- Job: hangs a gearbox under the deck of a small robot car. One stands on each side of each gearbox, and two M3 bolts clamp the three together.
- Deck: sheet of nominally 3 mm that may measure 2.6 to 3.4 mm, with an opening 11.9 mm long and 3.3 mm wide, or an edge notch 12.4 mm long and 1.55 mm deep. The gearbox must end up tight against the underside.
- Bolts, measured down from the deck's top face: 5.95 mm and 23.45 mm, both on the opening's centre line.
- Load: the motor, stalled in reverse, levers the gearbox about its rear edge, 5.5 mm from the bolts. 0.08 N m gives 14.5 N, shared by two.
- Indoors; assembled by pupils with hand tools.
- 80,000 a year, at the lowest cost.

The part has to drop through the deck and stop there, which a flat T does without a bend or an extra screw. I cut it by laser from 3 mm acrylic, which passes the 3.3 mm opening; sheet that measures more than that has to be kept for other parts.

The stem is 11.5 mm wide and 28 mm long. The head is 14.4 mm wide, so it overlaps an 11.9 mm opening by about 1.2 mm at each end.

Sheet thickness is the real problem. With close holes, a thick deck would stop the bolts from entering and a thin one would leave the gearbox hanging loose. The lower hole is therefore 3.8 mm, which gives the bolt 0.4 mm each way. The upper one is an upright slot of 6.4 x 3.4 mm. The gearbox is pushed home against the deck and the bolts clamp it there by friction.

Beside the slot 8.1 mm of width remains, so 7.3 N makes only 0.3 MPa. The foot's corners are rounded to 2 mm, the head's to 0.8 mm.

CAD program (FreeCAD, mm):

```python
"""Motor tab."""

import FreeCAD as App
import Part
from FreeCAD import Vector

SHEET = 3
TAB_HEAD, TAB_STEM = (14.4, 4.5), (11.5, 28)
TAB_HEAD_R, TAB_FOOT_R = 0.8, 2
TAB_HOLE, TAB_ADJUST, TAB_ADJUST_RISE = 3.8, (6.4, 3.4), 1
AXLE_Z = 32.5
BOX_W = 23.4
DECK_Z = AXLE_Z + BOX_W / 2
MOUNT_PITCH = 17.5


def upright_edges(shape, y):
    """The edges through the sheet's thickness at the given y."""
    return [
        e for e in shape.Edges
        if abs(e.CenterOfMass.z - SHEET / 2) < 1e-4 and abs(e.CenterOfMass.y - y) < 1e-4
    ]


def upright_slot(y, length, width):
    """A slot along Y, centred on x = 0, through the sheet."""
    r = width / 2
    top, bottom = y + length / 2 - r, y - length / 2 + r
    wire = Part.Wire([
        Part.LineSegment(Vector(r, bottom, 0), Vector(r, top, 0)).toShape(),
        Part.Arc(Vector(r, top, 0), Vector(0, top + r, 0), Vector(-r, top, 0)).toShape(),
        Part.LineSegment(Vector(-r, top, 0), Vector(-r, bottom, 0)).toShape(),
        Part.Arc(Vector(-r, bottom, 0), Vector(0, bottom - r, 0), Vector(r, bottom, 0)).toShape(),
    ])
    return Part.Face(wire).extrude(Vector(0, 0, SHEET))


axle = AXLE_Z - DECK_Z - SHEET
head = Part.makeBox(*TAB_HEAD, SHEET, Vector(-TAB_HEAD[0] / 2, 0, 0))
stem = Part.makeBox(*TAB_STEM, SHEET, Vector(-TAB_STEM[0] / 2, -TAB_STEM[1], 0))
tab = head.fuse(stem).removeSplitter()
tab = tab.makeFillet(TAB_HEAD_R, upright_edges(tab, TAB_HEAD[1]))
tab = tab.makeFillet(TAB_FOOT_R, upright_edges(tab, -TAB_STEM[1]))
tab = tab.cut(upright_slot(axle + MOUNT_PITCH / 2 + TAB_ADJUST_RISE, *TAB_ADJUST))
tab = tab.cut(Part.makeCylinder(TAB_HOLE / 2, SHEET, Vector(0, axle - MOUNT_PITCH / 2, 0)))

result = tab
Part.show(result)
```
